- Top deck of a quadcopter's frame; 100 a year, outdoors. Origin at centre, X to nose, mm.
- Four arm blocks, 48 wide, 32 long: outer faces centred at (±192, ±100), pointing 54° off X. M4 threads 7 and 26 behind the face, ±18.5 across. Each arm puts 1.3 kN along itself into the deck.
- Channels below, M3: (0 and ±92, ±88.8), (-194, ±35). Cover, M3, into the same channels: (±112, ±88.8).
- Parachute, foot 184 x 130 about (-24, 0), M3: x -89, -24, 41; y ±59.5. No access from below.
- Flight controller, needs air: M3 (77 and 133, ±42). Nose, 2.9 thread-forming screws: (165 and 198, ±46). Receiver: M3 (186, ±13). Mast: M10 (-150, 0).
- Grommets: 16 at (82, -58), 9 at (170, -28).
- Hex key to leg screws: (±135, ±88.8), (±128 and ±142, ±72.8).
- A central 120 x 100 board, and a 36 x 64 radio at x -157 that can slide forward, come out upward under the parachute.

The deck is a flat strut between four blocks, so I cut it by laser from 1.5 mm 6061-T6. Its corners follow the blocks' outer faces.

A 128 x 104 mm hatch passes the board and a 42 x 84 mm one the radio. The parachute's foot shuts both, overlapping by 4 mm in front and 2 mm behind.

The hatch leaves a 48 mm band on each side. Two arms push 2 x 1.3 kN x cos 54° = 1.5 kN through them. With a 4.2 mm hole taken out of each band, 131 mm² remains, so the stress is about 12 MPa. Buckling comes first: between the channels' screws, 92 mm apart, a band of 48 x 1.5³ / 12 = 13.5 mm⁴ buckles at π² x 69 000 x 13.5 / 92² = 1.1 kN, taken as pinned, and it carries 0.76 kN. The bands therefore need those screws at x = 0.

The parachute's holes are 4.2 mm for clinch nuts, because nobody can hold a nut underneath. The other screw holes are plain clearance, as their threads lie in the neighbours. Holes of 5 mm pass the key to the leg screws, and a 40 x 64 mm opening feeds air to the flight controller.

The model, in build123d:

```python
"""Upper plate."""

from functools import cache
from math import cos, radians, sin, tan
from build123d import *

ARM_Z = 412  # arm axes above the ground
ROOT_X, ROOT_Y = 192, 100  # middle of an arm's fold face
ARM_ANGLE = 54  # from the nose line
CLEAR = {3: 3.4, 4: 4.5, 6: 6.6}  # clearance holes
CLINCH_HOLE = 4.2
SHEET = 1.5
DECK_GAP = 38  # between the plates
DECK_LOW = ARM_Z - DECK_GAP / 2
BELLY_Z = DECK_LOW - SHEET
DECK_X, DECK_Y = 205, 100  # half length and half width
TONGUE_X, TONGUE_Y = 240, 24  # a front tongue, which this deck doesn't have
BEAM_SCREW_X, COVER_SCREW_X, TAIL_SCREW_X, TAIL_SCREW_Y = 92, 112, 194, 35
KEY_HOLE = 5
HATCH, TAIL_HATCH, TAIL_HATCH_X = (128, 104), (42, 84), -93  # the power board and the radio come out here
GROMMET = (16, 12)
NOSE_GROMMET = (9, 6)
ROOF_GROMMET = (82, -58)
NOSE_LEAD = (170, -28)
BLOCK_W = 48
BLOCK_HOLES = [(x, y) for x in (-7, -26) for y in (-18.5, 18.5)]
SKID = 228
SKID_Z = 9
LEG_X = 135
LEG_LEAN = 20
LEG_RUN = (BELLY_Z - SKID_Z) / cos(radians(LEG_LEAN))  # along a leg, from the belly to the skid
LEG_TOP_Y = SKID - LEG_RUN * sin(radians(LEG_LEAN))
SOCKET_HOLES = [(0, 0), (-7, -16), (7, -16)]
MAST_X = -150
CHUTE_X = -24
CHUTE_HOLES = [(x, y) for x in (-65, 0, 65) for y in (-59.5, 59.5)]
PILOT_X = 105
DAMPER_GRID = (56, 84)
NOSE_SCREWS = [(x, y) for x in (165, 198) for y in (-46, 46)]
RECEIVER_X, RECEIVER_PITCH = 186, 26


def outline(corners):
    """A polygon; a corner's third number rounds it."""
    with BuildSketch() as sketch:
        Polygon(*[c[:2] for c in corners], align=None)
        for x, y, r in (c for c in corners if len(c) == 3):
            fillet(sketch.vertices().sort_by_distance((x, y, 0))[0], r)
    return sketch.sketch


def grid(dx, dy, x=0, y=0):
    return [(x + i * dx / 2, y + j * dy / 2) for i in (-1, 1) for j in (-1, 1)]


ARMS = [Location((x * ROOT_X, y * ROOT_Y, ARM_Z), (0, 0, a)) for x, y, a in ((1, -1, -ARM_ANGLE), (1, 1, ARM_ANGLE), (-1, 1, 180 - ARM_ANGLE), (-1, -1, 180 + ARM_ANGLE))]


def on_arm(k, *point):
    return tuple((ARMS[k] * Pos(*point)).position)


DECK_HOLES = [on_arm(k, *p)[:2] for k in range(4) for p in BLOCK_HOLES]
LEG_HOLES = [(s * (x + u), s * (LEG_TOP_Y + v)) for s in (1, -1) for x in (LEG_X, -LEG_X) for u, v in SOCKET_HOLES]
ROOF_HOLES = [(x, y) for y in (LEG_TOP_Y, -LEG_TOP_Y) for x in (-BEAM_SCREW_X, 0, BEAM_SCREW_X)]
COVER_HOLES = grid(2 * COVER_SCREW_X, 2 * LEG_TOP_Y)
TAIL_HOLES = [(-TAIL_SCREW_X, y) for y in (-TAIL_SCREW_Y, TAIL_SCREW_Y)]
CHUTE_SCREWS = [(CHUTE_X + x, y) for x, y in CHUTE_HOLES]
RECEIVER_HOLES = [(RECEIVER_X, y * RECEIVER_PITCH / 2) for y in (-1, 1)]


def deck_outline(tongue):
    """A rectangle whose corners follow the root blocks."""
    half, angle = BLOCK_W / 2, radians(ARM_ANGLE)
    side, end = on_arm(1, -0.5, half)[:2], on_arm(1, -0.5, -half)[:2]
    corner = [(DECK_X, end[1] - (end[0] - DECK_X) * tan(angle), 5), (*end, 3), (*side, 3), (side[0] - (side[1] - DECK_Y) / tan(angle), DECK_Y, 5)]
    left = [(TONGUE_X, TONGUE_Y, 18), (DECK_X, TONGUE_Y, 6)] * tongue + corner + [(-x, y, r) for x, y, r in corner[::-1]]
    return outline(left + [(x, -y, r) for x, y, r in left[::-1]])


@cache
def make_upper_plate():
    with BuildPart() as plate:
        extrude(deck_outline(False), amount=SHEET, dir=(0, 0, 1))
        with BuildSketch():
            with Locations(DECK_HOLES):
                Circle(CLEAR[4] / 2)
            with Locations(CHUTE_SCREWS):
                Circle(CLINCH_HOLE / 2)
            with Locations(LEG_HOLES):
                Circle(KEY_HOLE / 2)
            with Locations(ROOF_HOLES + COVER_HOLES + TAIL_HOLES + NOSE_SCREWS + RECEIVER_HOLES + grid(*DAMPER_GRID, PILOT_X)):
                Circle(CLEAR[3] / 2)
            with Locations(ROOF_GROMMET):
                Circle(GROMMET[0] / 2)
            with Locations(NOSE_LEAD):
                Circle(NOSE_GROMMET[0] / 2)
            with Locations((MAST_X, 0)):
                Circle(5.2)
            RectangleRounded(*HATCH, 6)
            with Locations((TAIL_HATCH_X, 0)):
                RectangleRounded(*TAIL_HATCH, 6)
            with Locations((PILOT_X, 0)):
                RectangleRounded(40, 64, 8)  # air to the flight controller
        extrude(amount=SHEET, mode=Mode.SUBTRACT)
    return plate.part


result = make_upper_plate()
```
